A drone's flight controller senses motion, so it rides on a small platform above four soft rubber dampers. The dampers stand at (±19, ±33) mm from the centre, are 8 mm across and have M3 threads in their tops. The controller is 54 × 39 × 15 mm, with its long side across the narrow spacing. It weighs 45 g, sees 3 g, and is stuck down with foam tape. Sockets on all four of its sides must stay free for plugs. The platform has to lift out through a 148 mm round opening above. One is needed for each aircraft, 25 a year.

At 3 g the controller weighs only 1.3 N, so strength decides nothing here. The plate must be flat for the tape, stay stiff on soft dampers and not short anything that touches it. Phenolic laminate, 2 mm thick and routed, does all three at little cost.

The outline is 50 × 78 mm: the dampers' spacing plus 6 mm beyond each hole's centre, with 6 mm corner radii. It passes the opening easily. The controller overhangs each long edge by 2 mm, so the plugs on those sides meet no plate.

Four 3.4 mm holes take M3 screws from above. They lie 13.5 mm beyond the controller's edge, so a key reaches them with the controller in place. A 22 mm hole in the middle and two 22 × 9 mm slots complete the plate.

The model, in build123d:

```python
"""Controller plate."""

from build123d import *

CLEAR = {2: 2.4, 2.5: 2.9, 3: 3.4, 4: 4.5, 5: 5.5}  # clearance holes
PLATE_T = 2
PDB_HOLES = [(x, y) for x in (-19, 19) for y in (-33, 33)]

x, y = PDB_HOLES[-1]
with BuildPart() as p:
    with BuildSketch():
        RectangleRounded(2 * x + 12, 2 * y + 12, 6)
        with Locations((0, -y + 4), (0, y - 4)):
            SlotOverall(22, 9, mode=Mode.SUBTRACT)
        Circle(11, mode=Mode.SUBTRACT)
        with Locations(*PDB_HOLES):
            Circle(CLEAR[3] / 2, mode=Mode.SUBTRACT)
    extrude(amount=PLATE_T)

result = p.part
```
